A cable bundle in a small robot is held by a split clamp at each end. The fixed half exists; this is the removable half, which a technician takes off with one key. It must resist 150 N of pull on the bundle.

Datum: bundle axis z, parting plane x = 0, this half on the -x side.

- The fixed half has a 23 mm half-round seat and two M3 threads in its parting face, at y = ±17, 8 deep, at mid-grip. The two faces close metal to metal.
- The rubber insert has 27 mm flanges above and below, 8 mm apart.
- A circuit board stands 13.4 mm behind the bundle's axis, from 6 mm to one side outwards. It comes away with the robot's rear panel, which is taken off before the clamp is opened. Directly behind the axis there are 30 mm.

Use M3 x 12 cap screws. Two per robot, 600 a year, dry indoor use.

The board decides the outside shape. A square block would run into it, so the back is round, 14 mm in radius: 6 mm to the side it reaches back only 12.6 mm, and the board is at 13.4.

The inside repeats the fixed half's 23 mm seat, which leaves 2.5 mm of metal at the crown. The height is 8 mm, so that the yoke fits between the insert's flanges and they keep the rubber from creeping out.

Two flat ears carry the screws. They are 6 mm thick, so an M3 x 12 has 6 mm left for the thread, two diameters. Over the ears the part is 42 mm wide. A 2.5 mm radius joins each ear to the round back, where the clamping load bends it.

It is milled from 6061-T6 plate and faced to thickness; the two 3.4 mm holes are drilled across it in a jig.

CAD program (CadQuery, mm):

```python
"""Harness yoke. The clamp's loose half; screwed home on the anchor, it squeezes the insert's wall by a quarter."""

import cadquery as cq

CLEARANCE = {3: 3.4, 4: 4.5, 5: 5.5, 8: 9}
BUNDLE_D = 20  # the eleven leads, packed tight
INSERT_WALL = 2
INSERT_SQUEEZE = 0.5
ANCHOR_H = 10
ANCHOR_RECESS = 2
YOKE_D, YOKE_W, YOKE_EAR, YOKE_SCREW_Y, YOKE_BLEND = 28, 42, 6, 17, 2.5
ANCHOR_SEAT_D, YOKE_H = BUNDLE_D + 2 * (INSERT_WALL - INSERT_SQUEEZE), ANCHOR_H - ANCHOR_RECESS

YOKE_SCREWS = [(j * YOKE_SCREW_Y, YOKE_H / 2) for j in (-1, 1)]


def yoke_body():
    ears = cq.Workplane("XY").rect(2 * YOKE_EAR, YOKE_W).extrude(YOKE_H)
    half = cq.Workplane("XY", origin=(-YOKE_D, 0, 0)).box(YOKE_D, YOKE_W, YOKE_H, centered=(False, True, False))
    return (
        cq.Workplane("XY")
        .circle(YOKE_D / 2)
        .extrude(YOKE_H)
        .union(ears)
        .edges("|Z")
        .filter(lambda e: abs(e.Center().y) < YOKE_D / 2 and abs(e.Center().x + YOKE_EAR) < 0.01)
        .fillet(YOKE_BLEND)
        .intersect(half)
    )


seat = cq.Workplane("XY").circle(ANCHOR_SEAT_D / 2).extrude(YOKE_H)
screw_holes = cq.Workplane("YZ").pushPoints(YOKE_SCREWS).circle(CLEARANCE[3] / 2).extrude(-YOKE_EAR)

yoke = yoke_body().cut(seat).cut(screw_holes)

result = yoke
```
